A small distance sensor warns our robot of stairs. It looks out through a 20 × 6 mm slot in a 3 mm skin, and your part holds it there. Datum: the slot's centre on the outer face, y up, z outward.

The sensor is 18 wide, 10 high and 5 mm deep. It must look 20° downward, its axis passing through the slot's centre at mid-wall and its face 7 mm behind that point. It then sees the floor about 650 mm ahead, so the angle matters.

A 4 mm steel plate lies overhead, underside at y = 5, front edge at z = −14, with 3.4 mm holes at x = 0, z = −22 and −31. The sensor weighs 2 g; expect only vibration. Its lead leaves sideways. 800 a year.

What counts here is a 20° seat in the right place relative to two screw holes. Printing it in PA12 powder gives that directly, with no tool and no second set-up.

The holder is a block 18 mm wide, 10 mm high and 26 mm long that hangs under the plate. Its front is cut away at 20°, which leaves a sloping back face and a small ledge below. The sensor is pushed against both and glued, so nobody has to set an angle. The sides of the seat are open for the lead.

The sensor's top rises past the plate's underside, but it stands in front of the plate's edge, so the two do not meet.

Two 2.3 mm holes take 2.9 mm tapping screws from above. Two screws, 9 mm apart, also stop the block from turning, which one would not.

The model, in FreeCAD:

```python
"""Drop sensor holder. Hangs under the top plate; about its window, z outward."""

import FreeCAD as App
import Part
from FreeCAD import Vector

WALL = 3  # formed skins
PANEL_SLOT_Z = 238
DROP_SENSOR, DROP_TILT, DROP_SCREWS = (18, 10, 5), 20, (-22, -31)  # the sensor's width, height and depth; the degrees that it looks down; the z of the two screws
BASE_TOP_Z = 243


def block(xs, ys, zs):
    """A box between the given limits."""
    return Part.makeBox(*(abs(b - a) for a, b in (xs, ys, zs)), Vector(min(xs), min(ys), min(zs)))


def holes(d, spots, depth):
    return [Part.makeCylinder(d / 2, depth, spot, REAR) for spot in spots]


REAR = Vector(0, 1, 0)
DROP_EYE = App.Placement(Vector(0, 0, -WALL / 2), App.Rotation(Vector(1, 0, 0), DROP_TILT)) * App.Placement(Vector(0, 0, -7), App.Rotation())

length, height, depth = DROP_SENSOR
DROP_PILOTS = [Vector(0, -height, z) for z in DROP_SCREWS]

holder = block((-length / 2, length / 2), (-5, BASE_TOP_Z - PANEL_SLOT_Z), (DROP_SCREWS[1] - 5, -10))
sensor = block((-length, length), (-height / 2, height), (-depth, depth))
holder = holder.cut(sensor.transformed(DROP_EYE.toMatrix()))
holder = holder.cut(holes(2.3, DROP_PILOTS, 2 * height))

result = holder.removeSplitter()
Part.show(result)
```
